Two setting dials on a breaker sit under a flap that can be sealed. Datum: middle of the left hinge saddle; X right, Y up, Z toward the user.
- The settings must be readable with the flap shut.
- Saddles at X 0 and 40 are 5 mm wide, with grooves 2.6 mm wide for a hinge pin. Lugs of the front cover close them at Z 1.4.
- Opening to fill: X −40 to 81.5, up to Y 38.1, flush at Z 2.6. A finger notch from X 12 to 27 reaches up to Y 43.6.
- Dials at X −16 and 52, Y 18.1 rise to Z −2.8.
- A sprung catch at X −16, 6 mm wide, hooks over the flap from above. Its barb reaches down to Y 35.3, with its underside at Z 2.1.
- A staple at X 21.5, Y 32.1, 6.4 x 2 mm, rises from a floor at Z −4.4 to Z 2.6. Its eye ends at Z 1, and the seal's wire must pass through it above the flap.
- It opens by 90° or more, clear of the front cover's edge below the hinge at Y −2.9. 10,000 a year.

Settings have to be read through the closed flap, so it is injection moulded in clear polycarbonate. The plate is 1.6 mm thick and clears the dials by 3.8 mm.

The seal decides the main shape. The staple ends flush with the face, so a flat flap would cover its eye. I sink a well round it, 11 x 7 mm inside, with a slot of 7.4 x 3.4 mm in its floor. The floor's upper face lies at Z −3, which leaves 4 mm of the eye free for the wire. The well's underside rests on the floor below and supports the flap when someone presses on it.

The hinge pins are moulded on, 2.4 mm thick and held at both ends between small lugs. They drop into the open saddles, and the front cover then traps them, so there is no separate pin to fit.

At the catch the edge is thinned to a 1 mm ledge, which lies 0.1 mm under the barb. A tab 14 mm wide gives the finger a hold.

The model, in OpenSCAD:

```openscad
// Dial flap. The origin is the middle of the breaker, at its rear face;
// the brief's datum, the middle of the left hinge saddle, lies at [3, -99.1, 107.4].

$fn = 96;

eps = 0.01;
DRAFT = 0.6;
PITCH = 45;
POLES = [for (i = [0:3]) PITCH * (i - 1.5)];
MECH_X = POLES[2];
FRONT = 110;
WINDOW = [-41, 84.5, -102, -61];
LID_Z = 101;
BARB_Z = 109.5;
HINGES = [3, 43];
HINGE_Y = -99.1;
HINGE_Z = 107.4;
SEAL_EYE = [24.5, -67];
FLAP_CATCH = [-13, -63.2];

x0 = WINDOW[0];
x1 = WINDOW[1];
y1 = WINDOW[3];
inside = HINGE_Z + 1;

// A block from z0 to z1, up or down, narrowing as it goes.
module block(x0, x1, y0, y1, z0, z1, draft = DRAFT) {
    h = abs(z1 - z0);
    inset = h * tan(draft);
    size = [x1 - x0, y1 - y0];
    translate([(x0 + x1) / 2, (y0 + y1) / 2, z0])
        mirror([0, 0, z1 < z0 ? 1 : 0])
            linear_extrude(height = h, slices = 1,
                           scale = [1 - 2 * inset / size[0], 1 - 2 * inset / size[1]])
                square(size, center = true);
}

// The same with rounded upright corners; radius is the one at z0.
module rounded_block(x0, x1, y0, y1, radius, z0, z1, draft = DRAFT) {
    h = abs(z1 - z0);
    translate([0, 0, z0])
        mirror([0, 0, z1 < z0 ? 1 : 0])
            hull()
                for (x = [x0 + radius, x1 - radius], y = [y0 + radius, y1 - radius])
                    translate([x, y, 0])
                        cylinder(h = h, r1 = radius, r2 = radius - h * tan(draft));
}

module hinge_cylinder(r, h) {
    for (x = HINGES)
        translate([x, HINGE_Y, HINGE_Z])
            rotate([0, 90, 0])
                cylinder(r = r, h = h, center = true);
}

module flap() {
    difference() {
        union() {
            block(x0 + 4.3, x1 - 0.3, HINGE_Y, y1 - 0.3, inside, FRONT);
            block(MECH_X - 7, MECH_X + 7, y1 - 1, y1 + 2.5, inside, FRONT);  // finger tab
            translate(SEAL_EYE)
                rounded_block(-7, 7, -5, 5, 4, inside, LID_Z + 2);
            hinge_cylinder(2.5, 10);
            for (x = HINGES)
                translate([x, HINGE_Y])
                    block(-5, 5, 0, 2.5, HINGE_Z, inside, draft = 0);
        }
        translate(FLAP_CATCH) {  // ledge under the catch
            block(-3.5, 3.5, -0.1, 3, FRONT + eps, inside - eps);
            block(-3.5, 3.5, -1, 3, FRONT + eps, BARB_Z - 0.1);
        }
        translate(SEAL_EYE) {  // the lid's staple stands through the floor of this well
            rounded_block(-5.5, 5.5, -3.5, 3.5, 2.5, FRONT + eps, LID_Z + 3.4);
            block(-3.7, 3.7, -1.7, 1.7, LID_Z + 3.4 + eps, LID_Z + 2 - eps);
        }
        for (x = HINGES)
            translate([x, HINGE_Y])
                block(-2.8, 2.8, -4, 4.2, FRONT + eps, 104, draft = 0);
    }
    hinge_cylinder(1.2, 6);
}

flap();
```
